Inside a 100G transceiver, light has to turn a right angle between chips on a board and fibres that run along it.

1. Datum, mm: x rearwards from the ferrule's end face, heights from the fibre axis toward the board, whose face is at 1.9.
2. Ferrule: holes 0.7 at y ±2.3 for alignment. Fibres are at 0.25 pitch; numbers 1–4 and 9–12 of twelve are used.
3. Lasers and photodiodes: in a row at x 1.9, faces 0.55 off the board, 850 nm.
4. Board holes Ø1.0 at x 2.0, y ±5.2. The block is moved for most light, then fixed.
5. Dust must not reach the dies.
6. Room: back to x 4.3, 14 wide, 4.2 off the board.
7. About 100 °C at the dies; 200,000 a year.

One clear moulding carries lenses, mirror and alignment posts, so their positions come from one tool. PPSU is transparent and stays stiff well above 100 °C.

Eight lenses over the dies collimate the light, and eight in the front face focus it into the fibres; on the four receiving lanes the light runs the other way. Their radius is 0.25 mm; at an index of about 1.64 the focus lies 0.25/0.64 = 0.39 mm away, and dies and fibres sit at 0.38 mm. Between the rows a 45° face turns the beam. The critical angle is 37.6°, so it reflects without a coating.

Posts of 0.692 mm enter the ferrule's holes with 0.008 mm of play. The pegs toward the board are 0.7 mm in 1.0 mm holes, which leaves 0.15 mm each way for setting.

The foot is a closed rim round a well over the dies, so a bead of adhesive shuts out dust. Alignment has to hold within about 0.01 mm, and that makes the tool the main risk.

The part in CadQuery (millimetres):

```python
"""Lens block. Two rows of lenses and a 45 degree mirror between the dies and fibres 1 to 4 and 9 to 12."""

import cadquery as cq

PIN_D = 0.7
PIN_PITCH = 4.6
FIBRE_PITCH = 0.25
LENS_DROP = 1.9
LENS_L, LENS_W, LENS_H, POST_D, POST_L = 4.0, 11.6, 3.2, PIN_D - 0.008, 1.3
LENS_R, LENS_SAG, FOCUS = 0.25, 0.03, 0.38  # dies and fibres lie in the focus, at an index of 1.64
LASER_X, DIE_H = 1.9, 0.55  # a die with its submount or bumps
PEG_X = 2.0
PEG_Y = 5.2
PEG_D = 0.7

back, die, recess, centre = LENS_DROP - LENS_H, LENS_DROP - DIE_H, FOCUS + LENS_SAG, FOCUS + LENS_R
lanes = [(k - 5.5) * FIBRE_PITCH for k in (0, 1, 2, 3, 8, 9, 10, 11)]

# The sides and the far end have 1 degree of draft, the fibre end is upright
body = (
    cq.Workplane("XY", origin=(0, 0, LENS_DROP))
    .rect(2 * LENS_L, LENS_W)
    .extrude(-LENS_H, taper=1)
    .intersect(
        cq.Workplane("XY", origin=(0, 0, back)).box(LENS_L, LENS_W, LENS_H, centered=(False, True, False))
    )
)

# Pocket over the dies
pocket = (
    cq.Workplane("XY", origin=(LENS_L / 2, 0, die - recess))
    .rect(LENS_L - 2, LENS_W - 2.4)
    .extrude(DIE_H + recess)
    .edges("|Z")
    .fillet(0.4)
)

# Notch with the 45 degree mirror
mirror = (
    cq.Workplane("XZ")
    .polyline([(LASER_X + back, back), (LASER_X + 0.8, back), (LASER_X + 0.7, 0.2), (LASER_X + 0.2, 0.2)])
    .close()
    .extrude(2, both=True)
)

# Recess in front of the fibres
window = cq.Workplane("YZ").rect(3.4, 0.7).extrude(recess).edges("|X").fillet(0.2)

body = body.cut(pocket).cut(mirror).cut(window)

# Lenses
for y in lanes:
    for at in ((centre, y, 0), (LASER_X, y, die - centre)):
        body = body.union(cq.Workplane("XY", origin=at).sphere(LENS_R, direct=cq.Vector(0, -1, 0)))

# Posts
posts = (
    cq.Workplane("YZ")
    .pushPoints([(PIN_PITCH / 2, 0), (-PIN_PITCH / 2, 0)])
    .circle(POST_D / 2)
    .extrude(-POST_L)
)
body = body.union(posts).edges("<X").chamfer(0.15)

# Pegs
pegs = (
    cq.Workplane("XY", origin=(0, 0, LENS_DROP))
    .pushPoints([(PEG_X, PEG_Y), (PEG_X, -PEG_Y)])
    .circle(PEG_D / 2)
    .extrude(0.8)
)

result = body.union(pegs)
```
